In a robot's wrist, this shaft takes the tilt drive from a tube and turns it through 90°. Another shaft, 12 mm across, runs through it at its own speed. Grease lubricated; 1,500 a year.

Distances from the point where the two bevel axes cross:
- Mating bevel: 30 teeth, module 2.5. The pair must reduce by 30:13, and the mesh is set by a shim of about 0.5 mm.
- 42 to 60 mm: two ball bearings, 30 mm bore, clamped by a 3 mm spacer and an M30 × 1.5 nut 7 mm wide.
- 78 to 103 mm: the tube's internal spline, 54 teeth, module 0.5, pushed on blind.
- Inner shaft's bearings: 16 mm outside from 31 to 41 mm; 21 mm outside from 96 to 101 mm.

Peak torque 40 N m, reversing. The shop cuts bevels with an end mill and cannot lap them.

The ratio gives 13 teeth. At their mean radius of about 14 mm, 40 N m is 2.8 kN on a 10 mm face. That calls for hard teeth over a tough core, so the shaft is case-hardened 16MnCr5. It is turned in one piece with its bevel, because there is no room for a separate hub round the inner shaft. The teeth are straight, so an end mill can reach them.

A 35 mm collar ends at 41.5 mm, which leaves 0.5 mm for the shim before the first bearing. The journal is ground to 30.015 mm. Beyond it come a 27.5 mm groove, the nut's thread, a 25.5 mm neck where the spline cutter runs out, and a 20 mm spline. Each step is small enough for the bearings and nut to pass.

The bore is 13 mm, opened at both ends for the inner shaft's bearings. At the small end of the teeth only 2.2 mm of metal is left between root and bore, and under the last 5 mm of the spline 2.4 mm; the bore's chamfers take another 0.5 mm from each at its very edge. Those are the sections to watch.

The part in build123d (millimetres):

```python
"""Bevel shaft of axis 5."""

import math
from collections import namedtuple
from functools import cache
from build123d import *

def polar(radius, angle, centre=(0, 0)):
    return centre[0] + radius * math.cos(math.radians(angle)), centre[1] + radius * math.sin(math.radians(angle))


BACKLASH = 0.03
SPLINE_PLAY = 0.005
Gear = namedtuple("Gear", "module teeth shift backlash", defaults=[0, BACKLASH])
Bevel = namedtuple("Bevel", "module teeth mate shift face")
Round = namedtuple("Round", "start outside inside ground centre", defaults=[(), (), False])
SNUG = 0.015
LEAD_IN = 0.5
SHIM = 0.5  # nominal; each is picked at assembly
CENTRE_DEPTH = 2.4
SPLINE_5 = Gear(0.5, 54, 0, SPLINE_PLAY)
BEVEL_5 = Bevel(2.5, 13, 30, 0.3, 10)
BEVEL_SHAFT_5 = Round(None, [(35, 42 - SHIM), (30 + SNUG, 61), (27.5, 63.5), (30, 71), (25.5, 81), (SPLINE_5, 101)], [(16 - SNUG, 41), (13, 96), (21 - SNUG, 101)], [30 + SNUG, 16 - SNUG, 21 - SNUG])


def outline(corners):
    """A polygon of (u, v, corner radius)."""
    area = sum(a[0] * b[1] - a[1] * b[0] for a, b in zip(corners, [*corners[1:], corners[0]]))
    with BuildSketch() as sketch:
        Polygon(*[c[:2] for c in corners[::1 if area > 0 else -1]], align=None)
        for u, v, radius in corners:
            if radius:
                fillet(sketch.vertices().sort_by_distance((u, v))[0], radius)
    return sketch.sketch


def discs(diameter, *points):
    with BuildSketch() as sketch:
        with Locations(*(points or [(0, 0)])):
            Circle(diameter / 2)
    return sketch.sketch


def oblong(u0, u1, v0, v1, radius=0):
    return outline([(u0, v0, radius), (u1, v0, radius), (u1, v1, radius), (u0, v1, radius)])


def panel(length, width, radius=0, at=(0, 0), turn=0):
    return Pos(*at) * Rot(0, 0, turn) * oblong(-length / 2, length / 2, -width / 2, width / 2, radius)


def level(axis, at):
    """The sketch plane across an axis: its u and v are the other two of x, y, z in their order."""
    return {"x": Plane.YZ.offset(at), "y": Plane.XZ.offset(-at), "z": Plane.XY.offset(at)}[axis]


def pad(sketch, axis, start, end, edges=(0, 0), mode=Mode.ADD, taper=0):
    """Extrudes a sketch along an axis; edges: the radii round its start and its end."""
    way = getattr(Axis, axis.upper())
    with BuildPart(mode=Mode.PRIVATE) as block:
        extrude(level(axis, start) * sketch, abs(end - start), dir=way.direction * (end - start), taper=taper)
        for radius, side in zip(edges, (0, -1) if end > start else (-1, 0)):
            if radius:
                fillet(block.edges().group_by(way)[side], radius)
    add(block.part, mode=mode)


def pocket(sketch, axis, start, end, edges=(0, 0), taper=0):
    pad(sketch, axis, start, end, edges, Mode.SUBTRACT, taper)


def spin(corners, place=Location(), mode=Mode.ADD):
    """Revolves a section of (radius, z) or (radius, z, corner radius) about the z axis of a place."""
    section = place * (Plane.XZ * outline([(*c, 0)[:3] for c in corners]))
    revolve(section, Axis.Z.located(place), mode=mode)


def mouths(holes, depth=0):
    """A place for each hole, so deep under its mouth, with z pointing out of it."""
    plane = level(holes.axis, holes.at - holes.side * depth)
    out = getattr(Axis, holes.axis.upper()).direction * holes.side
    return [Plane(plane.from_local_coords(p), plane.x_dir, out).location for p in holes.points]


def has_lead_in(holes):
    """A seat that holds an O-ring, or that a chamfer mill cannot reach, begins with a shallow step instead."""
    return holes.kind in ("seat", "ream") and holes.steps[0][1] >= 2


def bore(table, place=Location()):
    """Cuts a table of holes; seats and reamed holes get a lead-in."""
    for holes in table.values():
        lead = LEAD_IN if has_lead_in(holes) else 0
        section, top = [(0, 0)] + ([(holes.steps[0][0] / 2 + lead, 0)] if lead else []), lead
        for diameter, depth in holes.steps:
            section += [(diameter / 2, -top), (diameter / 2, -depth)]
            top = depth
        with BuildPart(mode=Mode.PRIVATE) as tool:
            spin([*section, (0, -top)])
        add([place * at * tool.part for at in mouths(holes)], mode=Mode.SUBTRACT, clean=False)


def tip_diameter(size):
    return size.module * (size.teeth + 2 + 2 * size.shift) if isinstance(size, Gear) else size


def root_diameter(gear):
    return tip_diameter(gear) - 4.5 * gear.module


def half_tooth(gear, radius):
    """Half the angle that a 20 degree involute tooth spans at a radius."""
    pitch, pressure = gear.module * gear.teeth / 2, math.radians(20)
    here = math.acos(min(1, pitch * math.cos(pressure) / radius))
    thick = gear.module * (math.pi / 2 + 2 * gear.shift * math.tan(pressure)) - gear.backlash
    return math.degrees(thick / 2 / pitch + math.tan(pressure) - pressure - math.tan(here) + here)


@cache
def toothed(gear, clearance=0):
    """Each flank is an arc; a pinion's is two."""
    root, tip, arcs = root_diameter(gear) / 2, tip_diameter(gear) / 2 + clearance, 2 if gear.teeth < 30 else 1
    radii = [root + (tip - root) * k / (2 * arcs) for k in range(2 * arcs + 1)]
    with BuildSketch() as sketch:
        edges = []
        for k in range(gear.teeth):
            rise, fall, onward = ([polar(r, 360 * n / gear.teeth + s * half_tooth(gear, r)) for r in radii] for n, s in ((k, -1), (k, 1), (k + 1, -1)))
            for flank, then in ((rise, fall[-1]), (fall[::-1], onward[0])):
                edges += [*(Edge.make_three_point_arc(*flank[2 * n:2 * n + 3]) for n in range(arcs)), Edge.make_line(flank[-1], then)]
        add(Face(Wire(edges)))
    return sketch.sketch


def contour(start, steps, inside=False):
    """The (radius, z) line of a row of steps, with a lead-in on each outer corner."""
    radii, line = [tip_diameter(size) / 2 for size, _ in steps], []
    sign = -1 if inside else 1
    for k, (size, end) in enumerate(steps):
        r, corners = radii[k], []
        for near, z, way in ((k - 1, start, 1), (k + 1, end, -1)):
            proud = not 0 <= near < len(steps) or sign * (r - radii[near]) > LEAD_IN + 0.2
            broken = proud and r and not isinstance(size, Gear)
            corners += [(r - sign * LEAD_IN, z), (r, z + way * LEAD_IN)][::way] if broken else [(r, z)]
        line, start = line + corners, end
    return line


def teeth_of(piece):
    """The gear of a round piece, and where its teeth begin and end."""
    starts = [piece.start, *(z for _, z in piece.outside)]
    return next(((size, start, end) for (size, end), start in zip(piece.outside, starts) if isinstance(size, Gear)), None)


def turn(piece, lines=None):
    """Revolves a round piece, with its spur teeth or spline."""
    end, teeth = piece.outside[-1][1], teeth_of(piece)
    outer, inner = lines or (contour(piece.start, piece.outside), contour(piece.start, piece.inside or [(0, end)], True))
    if teeth:
        tip, rim = tip_diameter(teeth[0]), root_diameter(teeth[0]) - 0.1
        outer = [(rim / 2 if r == tip / 2 else r, z) for r, z in outer]
        pad(toothed(teeth[0]) - discs(rim), "z", *teeth[1:])
    spin(outer + inner[::-1])


def cone_point(bevel, height, share=1):
    """(radius, z) so high above the pitch cone at the heel, drawn in toward the apex by share."""
    cone = math.atan2(bevel.teeth, bevel.mate)
    return share * (bevel.module * bevel.teeth / 2 + height * math.cos(cone)), share * (bevel.module * bevel.mate / 2 - height * math.sin(cone))


def bevel_sizes(bevel):
    """Addendum, dedendum, and the toe's share of the cone distance."""
    return bevel.module * (0.95 + bevel.shift), bevel.module * (1.15 - bevel.shift), 1 - bevel.face / math.hypot(*cone_point(bevel, 0))


def bevel_flank(bevel):
    """One flank of the tooth gap on +x at the heel, from the root to over the tip."""
    cone = math.atan2(bevel.teeth, bevel.mate)
    spur = Gear(bevel.module, bevel.teeth / math.cos(cone), bevel.shift)
    pitch, (over, under, _), points = spur.module * spur.teeth / 2, bevel_sizes(bevel), []
    for k in range(5):
        radius = pitch - under + (over + under + 0.3) * k / 4
        high, wide = polar(radius, 180 / spur.teeth - half_tooth(spur, radius))
        x, z = cone_point(bevel, high - pitch)
        points.append(Vector(x, wide, z))
    return points


def bevel_blank(bevel, piece):
    """The outer and inner (radius, z) lines of a bevel gear with its shank."""
    over, under, toe = bevel_sizes(bevel)
    front, tip, back = cone_point(bevel, over, toe), cone_point(bevel, over), cone_point(bevel, -under - (2.5 if bevel.teeth >= 2 * bevel.mate else 1))[1]
    neck = piece.outside[0][0] / 2
    outer = [front, tip, (tip[0], back), (neck, back), *contour(back, piece.outside)[2:]]
    if piece.inside:
        return outer, contour(front[1], piece.inside, True)
    dish, floor = cone_point(bevel, -under, toe)
    hollow = [(math.ceil(dish), front[1]), (math.ceil(dish), floor + 1), (0, floor + 1)] if bevel.teeth > bevel.mate else [(0, front[1])]
    return outer, [*hollow, (0, piece.outside[-1][1])]


def turn_bevel(bevel, piece):
    outer, inner = bevel_blank(bevel, piece)
    turn(piece, (outer, inner))
    flank, crest = bevel_flank(bevel), cone_point(bevel, 2 * bevel.module)
    gap = [*flank, Vector(crest[0], 0, crest[1]), *(Vector(p.X, -p.Y, p.Z) for p in flank[::-1])]
    with BuildPart(mode=Mode.PRIVATE) as cutter:
        loft([Face(Wire.make_polygon([p * (z / p.Z) for p in gap])) for z in (outer[0][1] - 0.5, outer[2][1])], ruled=True)
    add([Rot(0, 0, 360 * (k + 0.5) / bevel.teeth) * cutter.part for k in range(bevel.teeth)], mode=Mode.SUBTRACT, clean=False)


def key_seat(key, diameter, z):
    """A keyway in a shaft, on +x."""
    pocket(panel(key.width, key.length, key.width / 2 - 0.01, (0, z)), "x", diameter / 2 - key.sink, diameter)


def nosed_contour(piece, nose):
    """A round piece whose end leads a seal's lip on."""
    *outer, (r, _), (_, end) = contour(piece.start, piece.outside)
    return [*outer, (r, end - nose[0]), (r - nose[1], end)], contour(piece.start, piece.inside or [(0, end)], True)


piece = BEVEL_SHAFT_5
key = None
holes = None
bevel = BEVEL_5
nose = None

with BuildPart() as part:
    turn_bevel(bevel, piece) if bevel else turn(piece, nose and nosed_contour(piece, nose))
    if key:
        key_seat(*key)
    if piece.centre:
        spin([(0, -CENTRE_DEPTH), (CENTRE_DEPTH * math.tan(math.pi / 6), 0), (0, 0)], Pos(0, 0, piece.outside[-1][1]), Mode.SUBTRACT)
    bore(holes or {})

result = part.part
```
